- Fixed body of a ball screw slide, on a steel column. 60 a year; no guideway grinding; tooling money is 3,000 euros for the whole product.
- Datum: screw axis and lower end. The column's seat lies 22 mm behind the axis; length 502.
- Column: M5 threads at x ±11.5, heights 41, 181, 321, 461; 5 mm dowels at x 0, heights 101 and 401.
- Two rails, 9 wide, 460 long, centred at x ±22.5 and height 251, bases 16 behind the axis, M3 every 20 mm.
- End blocks: posts with backs in the rails' plane and outer faces 64.97 apart, located from the rails. Each post takes an M4 from behind at x ±26.5, 13 from the end; each block two M4 into the body's end at x ±6.5, 18.25 behind the axis.
- Moving parts: 65 wide, reaching 14 behind the axis; a wider table passes 13 in front.
- Guide moment 136 N m; temperature swing 25 K.

The moving parts need a channel around them, so the section is a U, 72 wide and 34 deep, with 2.5 mm skirts. Milled from solid it would be about three quarters chips. Extruded 6063-T6 gives the shape, and milling is left for the faces that locate.

Those are the back and two grooves, 1.5 mm deep. Each rail seats against its groove's inner shoulder. The end blocks are pushed against the left groove's outer shoulder, so they take their place from the same cut as the rail. The right outer shoulder is set back 0.1 mm; otherwise the posts could jam between the two.

Under the rails 6 mm of floor remains, tapped through for 46 M3 screws. The M5 heads sink 3 mm, since the slider passes only 0.5 mm above the floor.

Aluminium outgrows steel by 300 x 11 x 10⁻⁶ x 25 = 0.08 mm between the dowels. The lower one has a round hole and the upper one a slot.

The part in build123d (millimetres):

```python
"""Slide body."""

from build123d import *

UP = (0, 0, 1)
DOWN = (0, 0, -1)
FRONT = (0, -1, 0)
BACK = (0, 1, 0)
SIDES = (-1, 1)
PITCH = {2.5: 0.45, 3: 0.5, 4: 0.7, 5: 0.8, 6: 1, 8: 1.25}  # metric coarse threads
CLEAR = {2.5: 2.9, 3: 3.4, 4: 4.5, 5: 5.5, 8: 9}  # their clearance holes
SLIP = 0.03


def mirrored(half):
    """A whole outline from its right half."""
    return [*half, *[(-c[0], *c[1:]) for c in reversed(half)]]


def rectangle(x0, x1, y0, y1, *radius):
    return [(x0, y0, *radius), (x1, y0, *radius), (x1, y1, *radius), (x0, y1, *radius)]


SEAT_Y = 22
UPRIGHT_TOP = 535
BODY_Z, BODY_W, BODY_FRONT, BODY_WALL = 33, 72, -12, 2.5
BODY_L, BODY_MIDDLE = UPRIGHT_TOP - BODY_Z, (BODY_Z + UPRIGHT_TOP) / 2
FLOOR_Y, RAIL_Y, GROOVE_X = 14.5, 16, (18, 32.5)
GROOVE_RELIEF = 0.1  # the right groove's outer shoulder stands clear of the end blocks' posts
GROOVES = [(-GROOVE_X[0], -GROOVE_X[1]), (GROOVE_X[0], GROOVE_X[1] + GROOVE_RELIEF)]  # inner and outer shoulder
MOUNT_HOLES = [(s * 11.5, BODY_MIDDLE + 140 * (k - 1.5)) for s in SIDES for k in range(4)]  # M5, x and z
MOUNT_DOWELS, MOUNT_DOWEL_D, MOUNT_SINK = [(0, BODY_MIDDLE + s * 150) for s in SIDES], 5, (10.5, 3)
BODY_SCREWS = [(x, FLOOR_Y, z - BODY_Z) for x, z in MOUNT_HOLES]
BODY_DOWEL, BODY_SLOT = [(x, SEAT_Y, z - BODY_Z) for x, z in MOUNT_DOWELS]
BODY_SLOT_RUN = 2  # the upper dowel stands in a slot, since aluminium grows more than steel
END_SCREWS, END_THREAD = [(s * 6.5, (FLOOR_Y + SEAT_Y) / 2) for s in SIDES], 13  # M4


def body_outline(stock=0.0):
    """The slide's section as extruded, with machining stock on its back."""
    inner = BODY_W / 2 - BODY_WALL
    return mirrored([(inner, FLOOR_Y, 0.5), (inner, BODY_FRONT, 0.9), (BODY_W / 2, BODY_FRONT, 0.9), (BODY_W / 2, SEAT_Y + stock)])


RAIL_W = 9
RAIL_PITCH = 20
RAIL_COUNT = 23
RAIL_X = GROOVE_X[0] + RAIL_W / 2
RAIL_HOLES = [(0, RAIL_PITCH * (k - RAIL_COUNT // 2)) for k in range(RAIL_COUNT)]  # M3, x and z about its middle
RAIL_SCREWS = [(s * RAIL_X, BODY_L / 2 + z) for s in SIDES for x, z in RAIL_HOLES]
POST_SCREW_X = 26.5
POST_SCREW_END = 13
POST_SINK = (8, 2.5)
BLOCK_POST_SCREWS, HOUSING_POST_SCREWS = ([(s * POST_SCREW_X, t * POST_SCREW_END) for s in SIDES] for t in (1, -1))
POST_SCREWS = [*BLOCK_POST_SCREWS, *[(x, BODY_L + z) for x, z in HOUSING_POST_SCREWS]]
HIGH = (Align.CENTER, Align.CENTER, Align.MAX)


def shape(corners, plane=Plane.XY):
    with BuildSketch(plane) as sketch:
        Polygon(*[c[:2] for c in corners], align=None)
        for x, y, radius in (c for c in corners if len(c) == 3):
            fillet(sketch.vertices().sort_by_distance((x, y, 0))[0], radius)
    return sketch.sketch


def at_y(y, spots):
    return [(x, y, z) for x, z in spots]


def at_z(z, spots):
    return [(x, y, z) for x, y in spots]


def facing(spots, way):
    """Places on a face that looks that way."""
    return [Plane(spot, z_dir=way).location for spot in spots]


def drilled(spots, way, d, depth):
    with Locations(facing(spots, way)):
        Cylinder(d / 2, depth, align=HIGH, mode=Mode.SUBTRACT)


def drill_depth(size, depth):
    """How deep a blind thread's core hole goes."""
    return depth + 2.5 * PITCH[size]


def core(size):
    return round(size - PITCH[size] + 0.01, 1) if size > 3 else size - PITCH[size]


def tapped(spots, way, size, depth):
    drilled(spots, way, size, depth)
    drilled(spots, way, core(size), drill_depth(size, depth))


with BuildPart() as body:
    extrude(shape(body_outline()), BODY_L)
    for groove in GROOVES:
        extrude(shape(rectangle(*sorted(groove), FLOOR_Y, RAIL_Y)), BODY_L, mode=Mode.SUBTRACT)
    drilled(at_y(SEAT_Y, RAIL_SCREWS), BACK, 3, SEAT_Y - RAIL_Y)
    drilled(at_y(SEAT_Y, POST_SCREWS), BACK, CLEAR[4], SEAT_Y - RAIL_Y)
    drilled(at_y(SEAT_Y, POST_SCREWS), BACK, *POST_SINK)
    drilled(BODY_SCREWS, FRONT, CLEAR[5], SEAT_Y - FLOOR_Y)
    drilled(BODY_SCREWS, FRONT, *MOUNT_SINK)
    drilled([BODY_DOWEL], BACK, MOUNT_DOWEL_D + SLIP, SEAT_Y - FLOOR_Y)
    with BuildSketch(Plane(BODY_SLOT, UP, BACK)):
        SlotCenterToCenter(BODY_SLOT_RUN, MOUNT_DOWEL_D + SLIP)
    extrude(amount=FLOOR_Y - SEAT_Y, mode=Mode.SUBTRACT)
    tapped(at_z(0, END_SCREWS), DOWN, 4, END_THREAD)
    tapped(at_z(BODY_L, END_SCREWS), UP, 4, END_THREAD)

result = body.part
```
